- Removable front cover above a freezer's two doors. It holds the controls, locks and door switches.
- Datum: the cabinet's centreline, the frame's front plane and the cover's lower edge. The cabinet is 1,372 mm wide and its top is 237 mm up. Door fronts stand 60 mm forward.
- Hinge-pin heads, 16 mm across and 3 high, rise at the lower edge, 667 mm each side and 41 forward. Hinge brackets 36 mm wide stand behind them on the frame.
- Fixings 13 mm forward: a 4 mm pin at the lower edge's centre; a rail under the top with screw holes at 0 and 500 mm each side.
- Controller 71 x 29 and rocker 22 x 30, both 114 up, 525 and 606 to the right.
- Cam locks, 19 mm with 16 flats, 105 each side and 36 up. Their 60 mm tongues swing down 39.5 forward.
- Door switches, 28 x 14, in the underside, 300 each side and 41 forward.
- Earth stud, M4 in a 4 mm hole, in the top flange, 560 to the right and 40 forward. It earths the cover, which carries mains controls.
- Wiped daily. 3,000 a year.

The cover must come off for service yet sit firmly when someone turns a key. I make it a shallow box of 0.8 mm 430 stainless, laser-cut and folded, with 60 mm flanges on all four sides. They bring its face level with the doors and close it against the frame.

The lower flange has 16.5 mm holes that drop over the hinge-pin heads and a 4.5 mm hole for the middle pin. The lower edge is then held without visible screws. Three screws through the top flange finish the job.

Lock holes keep the 16 mm flats, with 0.3 mm of play, so the barrels can't turn. Slots 66 mm long let the tongues sweep down through the lower flange, and notches clear the hinge brackets. All the cut-outs come from one laser program, which suits 3,000 a year.

The corners are closed. Flanges that stop where the folds begin, 1.8 mm short of the corners, leave 1.4 mm slits whose raw edges can cut the hand that wipes the cover. So each flange runs 1 mm further at both ends, until the inner edges meet; the four corners are then TIG-welded right through with filler and ground to the folds' 1.8 mm outer radius. Over the last 13 mm of the lower corners the bracket notches leave no lower flange to weld to, so there the end of the side flange is ground round in line with the weld.

The part in OpenSCAD (millimetres):

```openscad
/*
Header, lying on its face.

The origin is the middle of the outer face; seen from the front, x runs to the left, y up and z back to the frame.
*/

$fn = 96;
EPS = 0.01;

SKIN = 0.8;
MEDIUM = 1.5;
PLATE = 5;
CUT_PLAY = 0.3; // of a piece in a laser-cut hole
CLEAR = 4.5;
WIDTH = 1372;
HEIGHT = 2085;
FRONT = 60;
HALF = WIDTH / 2;
DOOR_Z = 499;
DOOR_H = 1334;
DOOR_T = 38;
DOOR_TOP = DOOR_Z + DOOR_H;
PIVOT_X = FRONT - DOOR_T / 2;
PIVOT_Y = HALF - DOOR_T / 2;
BRACKET_W = 36;
PIN_HEAD = [16, 3];
HEADER_Z = DOOR_TOP + 15;
CONTROL_Z = 1962;
CONTROL_Y = 525;
ROCKER_Y = 606;
CONTROL_CUT = [71, 29];
ROCKER_CUT = [22, 30];
// standard cam-lock hole
LOCK_Y = 105;
LOCK_Z = 1884;
LOCK_D = 19;
LOCK_FLATS = 16;
TONGUE_X = 38;
TONGUE_T = 3;
KEEPER_X = TONGUE_X + TONGUE_T / 2;
KEEPER_Y = 120;
SWITCH_Y = 300;
SWITCH_CUT = [28, 14];
RAIL_W = 22;
SIDES = [-1, 1]; // right, left

HEADER_H = HEIGHT - HEADER_Z;
MIDDLE_Z = (HEADER_Z + HEIGHT) / 2;

function inner_radius(t) = t == PLATE ? 6 : max(t, 1);

// A post with a round foot, for the corners of a rounded box.
module corner_post(height, radius) {
    rotate_extrude()
        polygon(concat(
            [[0, height]],
            [for (i = [0:24]) let (a = -90 + i * 90 / 24) [radius * cos(a), radius + radius * sin(a)]],
            [[radius, height]]
        ));
}

// A box that stands on z = 0, with all but its upper edges rounded.
module rounded_box(length, width, height, radius) {
    hull()
        for (x = [-1, 1], y = [-1, 1])
            translate([x * (length / 2 - radius), y * (width / 2 - radius), 0])
                corner_post(height, radius);
}

// A sheet with flanges up on all four edges; its corners are welded and ground to the radius of the folds.
module tray(length, width, t, height) {
    bend = inner_radius(t) + t;
    difference() {
        rounded_box(length, width, height, bend);
        translate([0, 0, t])
            rounded_box(length - 2 * t, width - 2 * t, height, inner_radius(t));
    }
}

// Cuts a 2D shape through the face.
module face_cut() {
    translate([0, 0, -EPS])
        linear_extrude(height = SKIN + 2 * EPS)
            children();
}

// Cuts a 2D shape, drawn in x and z, along y to both sides of the given y.
module flange_cut(y, reach) {
    translate([0, y, 0])
        rotate([90, 0, 0])
            linear_extrude(height = 2 * reach, center = true)
                children();
}

module locks() {
    face_cut()
        for (s = SIDES)
            translate([s * LOCK_Y, LOCK_Z - MIDDLE_Z])
                intersection() {
                    circle(d = LOCK_D + CUT_PLAY);
                    square([LOCK_FLATS + CUT_PLAY, 2 * LOCK_D], center = true);
                }
}

module controls() {
    face_cut()
        for (c = [[CONTROL_Y, CONTROL_CUT], [ROCKER_Y, ROCKER_CUT]])
            translate([-c[0], CONTROL_Z - MIDDLE_Z])
                square(c[1], center = true);
}

lower = -HEADER_H / 2;
upper = HEADER_H / 2;

module switches() {
    flange_cut(lower, 2.5)
        for (s = SIDES)
            translate([s * SWITCH_Y, FRONT - PIVOT_X])
                square([SWITCH_CUT[1], SWITCH_CUT[0]], center = true);
}

// for the lock tongues
module tongues() {
    flange_cut(lower, 2.5)
        for (s = SIDES)
            translate([s * (KEEPER_Y + 6), FRONT - KEEPER_X])
                square([66, TONGUE_T + 2], center = true);
}

// for the brackets' legs
module legs() {
    flange_cut(lower - PLATE, 7)
        for (s = SIDES)
            translate([s * PIVOT_Y, FRONT])
                square([BRACKET_W + 0.8, 26], center = true);
}

// its lower edge hooks over the heads of the hinge pins
module pins() {
    flange_cut(lower, 7)
        for (s = SIDES)
            translate([s * PIVOT_Y, FRONT - PIVOT_X])
                circle(d = PIN_HEAD[0] + 0.5);
}

module header_screws() {
    flange_cut(upper, 7)
        for (x = [-500, 0, 500])
            translate([x, FRONT - (RAIL_W - 9)])
                circle(d = CLEAR);
}

module cleat_pin() {
    flange_cut(lower - MEDIUM, 7)
        translate([0, FRONT - (RAIL_W - 9)])
            circle(d = CLEAR);
}

module earth() {
    flange_cut(upper, 7)
        translate([-560, FRONT - 40])
            circle(d = 4);
}

module header() {
    difference() {
        tray(WIDTH, HEADER_H, SKIN, FRONT);
        locks();
        controls();
        switches();
        tongues();
        legs();
        pins();
        header_screws();
        cleat_pin();
        earth();
    }
}

header();
```
